The wire feeder on a welding arm has a drive at arc voltage in a plastic case, while the steel bracket under it is screwed to the earthed arm. A spacer must part the two and set the feeder's height.

- Feeder: base 212 × 140 mm, about 6 kg, with four M8 threads in the plastic on a 150 × 80 mm rectangle. The screws come up through the bracket.
- The wire's line is 81 mm above the feeder's base. It must run 111 mm above the bracket, in line with the hollow forearm.
- From the rectangle's centre, the end of an M6 clip screw stands 3 mm out of the bracket at 31 mm back and 45 mm to one side.
- The arm swings fast, so the feeder must not rock.
- Cooling water may drip, and spatter falls nearby.
- 40 a year.

The wire's line fixes the height: 111 − 81 = 30 mm. That is far more than arc voltage needs, and the long surface path helps when the block is wet or dusty.

I choose phenolic laminate. It insulates, stands up to heat and spatter, and does not creep under clamped screws as a soft thermoplastic would, so the feeder stays tight. It comes as sheet, and at this number sawing a block and drilling it is all the work.

The block is 200 × 110 mm, just inside the feeder's base, so no ledge collects spatter. It reaches 25 and 15 mm past the screws, a broad foot against rocking. Four 9 mm holes pass the M8 screws, which end in the feeder's plastic and so do not bridge the gap. A fifth 9 mm hole clears the end of the clip's screw, which would otherwise lift the block; 5.5 mm of material remains beside it.

CAD program (build123d, mm):

```python
"""Feeder insulator."""

from build123d import *

SIDES = (-1, 1)
CUT = Mode.SUBTRACT


def corners(dx, dy):
    return [(i * dx / 2, j * dy / 2) for i in SIDES for j in SIDES]


CLEAR = {3: 3.4, 4: 4.5, 5: 5.5, 6: 6.6, 8: 9, 10: 11, 12: 13.5, 16: 17.5, 20: 22}
FEEDER_CLIP_AT = (-225, -45)
FEEDER_X = -194
FEEDER_HOLES = corners(150, 80)
INSULATOR_T = 30


def block(x, y, z, mode=Mode.ADD):
    """A box between limits."""
    with Locations((sum(x) / 2, sum(y) / 2, sum(z) / 2)):
        Box(abs(x[1] - x[0]), abs(y[1] - y[0]), abs(z[1] - z[0]), mode=mode)


def about(size, middle=0):
    return (middle - size / 2, middle + size / 2)


def rod(d, z0, z1, mode=Mode.ADD):
    with Locations((0, 0, (z0 + z1) / 2)):
        Cylinder(d / 2, abs(z1 - z0), mode=mode)


def bore(d, z0, z1):
    rod(d, z0, z1, CUT)


def holes(points, d, z0, z1):
    with Locations(*points):
        bore(d, z0, z1)


def shifted(points, origin):
    return [(x - origin[0], y - origin[1]) for x, y in points]


def slab(size):
    """A plate about the origin, lying on z = 0."""
    block(about(size[0]), about(size[1]), (0, size[2]))


with BuildPart() as p:
    slab((200, 110, INSULATOR_T))
    holes(FEEDER_HOLES + shifted([FEEDER_CLIP_AT], (FEEDER_X, 0)), CLEAR[8], 0, INSULATOR_T)

result = p.part
```
